One of these holds each drive motor of a small desk robot in its base. Positions are from the robot's centre along x, and from the axle's height.

- Motor: 12 mm wide, flat top at +5. Can from x 8.5 to 23.5, with round sides, gearbox to 32.5. Saddles support and centre the can's inner end near x 9 and the gearbox's near x 24.
- Wheel: 30 mm across, x 25.5 to 32.5, with its hub to 41.5. Dust must not rise from its well, which is 11.6 wide round x 30.5; the hub's well is 8 × 9 round x 38.2. The gearbox enters through a notch in the wheel well's inner wall, 12.8 wide at the rim.
- Fixing bosses: 2 mm screws at (17.5, ±10.3), tops at +6, level with the wells' rims.
- A bare magnet, 9 mm across, spins at x 1.5 to 4.5. Loose leads above and beside it must stay off. An encoder board stands at x 6.3 to 7.5, up to +6.
- The part stays below +8 within 19 mm of the centre, and below +22 elsewhere.
- Worst load: 27 N up at the wheel.
- 60,000 a year.

The wheel sits outboard of the motor's support, so its load is multiplied: 27 × (29 - 9) / (23.9 - 9) = 36 N upward at the gearbox's inner end. I put a solid rib exactly there and another over the can, each with 0.05 mm of nip. Foam would let the axle sink. With the inner rib as pivot, each screw sees about 33 N.

One PC-ABS moulding then does the other jobs too. A 1.6 mm plate carries the ribs and two cheeks beside the can. The cheeks only guide the clamp on: they end 2.2 mm above the axle, where the can's round sides leave them 0.7 mm of play, and the saddles do the centring. Over the wheel it rises into an arch, 1.4 mm clear of the tyre and 1.5 mm thick, and a flat end closes the hub's well. The outer rib also fills the gearbox's notch above the gearbox: it is 12.4 mm wide, which leaves about 0.2 mm a side. At 11 mm, like the inner rib, it would leave a hole of about 0.9 × 1 mm on each side of it for dust.

Toward the robot's centre it runs out as a hood over the magnet. Its 1.2 mm skirts reach down to axle height, about 0.9 mm from the magnet, and its roof passes 0.4 mm above the encoder board. Everything draws along z, so the mould needs no slides.

The part in CadQuery (millimetres):

```python
"""Motor clamp. z = 0 is the ground, 15 below the axle; x = 0 is the robot's centre."""

import math
import cadquery as cq

thin = 1.6
draft = 1.0
clear_d = 2.3
corner_r = thin / 2
wheel_d = 30
axle_z = wheel_d / 2
motor_l = 31
motor_w = 12
motor_h = 10
gearbox_l = 9
can_l = 15
motor_gap = 3
magnet_d = 9
motor_x = motor_gap / 2 + motor_l
gearbox_x, can_x = motor_x - gearbox_l, motor_x - gearbox_l - can_l  # their inner ends
clamp_z, clamp_screws, clamp_nip = axle_z + motor_h / 2 + 1, [(17.5, -10.3), (17.5, 10.3)], 0.05
hood_x, hood_t, hood_gap = (0.3, 5.7), 1.2, 0.8  # on each clamp, round the encoder's magnet; x: the ends of its skirts
hood_w, hood_z = magnet_d + 2 * (hood_gap + hood_t), clamp_z + thin - hood_t  # z: under its roof, clear of the encoder's board
wheel_well_x, wheel_well, hub_well_x, hub_well = 30.5, (11.6, 32), 38.2, (8, 9)  # the outer wall keeps the wheel on the shaft


def slope(angle=draft):
    return math.tan(math.radians(angle))


def block(place, size, length, taper=draft):
    """A rib, pocket or pad of that size on the plane, that grows by its draft along the normal."""
    grow = length * slope(taper)
    return (
        cq.Workplane(place)
        .rect(size[0], size[1])
        .workplane(offset=length)
        .rect(size[0] + 2 * grow, size[1] + 2 * grow)
        .loft(ruled=True)
    )


def down(x, y, z):
    return cq.Plane(origin=(x, y, z), xDir=(1, 0, 0), normal=(0, 0, -1))


def up(x, y, z):
    return cq.Plane(origin=(x, y, z), xDir=(1, 0, 0), normal=(0, 0, 1))


def plate(x, length, width, corner):
    return (
        cq.Workplane(up(x, 0, clamp_z))
        .rect(length, width)
        .extrude(thin)
        .edges("|Z")
        .fillet(corner)
    )


def wheel_arch(grow):
    return (
        cq.Workplane("YZ", origin=(wheel_well_x - 10, 0, axle_z))
        .circle((wheel_d + 2.8) / 2 + grow)
        .extrude(20)
        .intersect(block(up(wheel_well_x, 0, clamp_z), (wheel_well[0] + 2 * grow, 60), 16, -draft))
    )


screw_holes = cq.Workplane(up(0, 0, clamp_z)).pushPoints(clamp_screws).circle(clear_d / 2).extrude(thin)

part = (
    plate(can_x + 9.5, 19, 26.4, 3)
    .cut(screw_holes)
    .union(plate(hub_well_x, hub_well[0] + 2.8, hub_well[1] + 2.8, 2.4))
    .union(wheel_arch(1.5))
    .cut(wheel_arch(0))
)

for x, width in ((can_x + 1.2, motor_w - 1), (gearbox_x + 0.4, motor_w + 0.4)):  # ribs nip the can over the inner saddle, and the gearbox over the outer one, where the wider rib fills the well's notch
    part = part.union(block(up(x, 0, axle_z + motor_h / 2 - clamp_nip), (1.3, width), clamp_z - axle_z - motor_h / 2 + clamp_nip))

for y in (-1, 1):  # cheeks beside the can, a loose guide
    part = part.union(block(up(can_x + 7, y * (motor_w / 2 + 0.85), clamp_z - 3.8), (10, 1.2), 3.8))

roof = (
    cq.Workplane("YZ", origin=(hood_x[0], 0, hood_z + hood_t / 2))
    .rect(hood_w, hood_t)
    .extrude(can_x - hood_x[0])
    .edges("|X and >Z")
    .fillet(corner_r)
)
part = part.union(roof)

for y in (-1, 1):
    part = part.union(
        block(down(sum(hood_x) / 2, y * (hood_w - hood_t) / 2, hood_z), (hood_x[1] - hood_x[0], hood_t), hood_z - axle_z, -draft)
    )

result = part
```
